- Three motor wires of a drone come down through a nylon bush into the housing of the speed controller. This part keeps rain from following them.
- Bush bore: 6.4 x 13 mm with 1.6 mm corners.
- Wires: 2.1 mm across, in a row along the bore's longer side, 3.5 mm apart.
- The wires' plug is larger than the gaps between them and is already fitted.
- It comes out by hand whenever the motor is changed, and goes back in.
- No load but vibration and the draught of the propeller.
- 800 a year.

The seal has to fill an oblong hole round three wires and come out again, so I choose a soft piece that holds by its own squeeze, with no glue. Closed-cell foam doesn't soak up water.

The piece is 7.9 x 14.5 mm, which is 0.75 mm larger than the bore on every side, with corners enlarged to match. It is 2.5 mm thick.

Three 2.1 mm holes fit the wires at their 3.5 mm pitch and leave 1.4 mm of foam between them; the squeeze closes the holes on the insulation. As the plug is already on, the foam is slit with a knife from its edge to each hole and laid round the wires.

It is a flat outline with holes, so a laser cuts it from sheet without a die.

The part in CadQuery (millimetres):

```python
"""Lead seal. Closed-cell foam, slit to each hole and squeezed into the lead bush; it pulls out when the motor is changed"""

import cadquery as cq

WAY = (6.4, 13)
WAY_CORNER = 1.6
LEAD_SEAL_SQUEEZE = 0.75
PHASE_WIRE = 2.1
PHASE_POLES = 3.5
LOOM_SEAL_T = 2.5


def cable_way(margin, depth):
    """The bore of the bush, with its longer side along y, and so much more all round."""
    return (
        cq.Workplane("XY")
        .rect(WAY[0] + 2 * margin, WAY[1] + 2 * margin)
        .extrude(depth)
        .edges("|Z")
        .fillet(WAY_CORNER + margin)
    )


wires = (
    cq.Workplane("XY")
    .pushPoints([(0, -PHASE_POLES), (0, 0), (0, PHASE_POLES)])
    .circle(PHASE_WIRE / 2)
    .extrude(LOOM_SEAL_T)
)

seal = cable_way(LEAD_SEAL_SQUEEZE, LOOM_SEAL_T).cut(wires)

result = seal
```
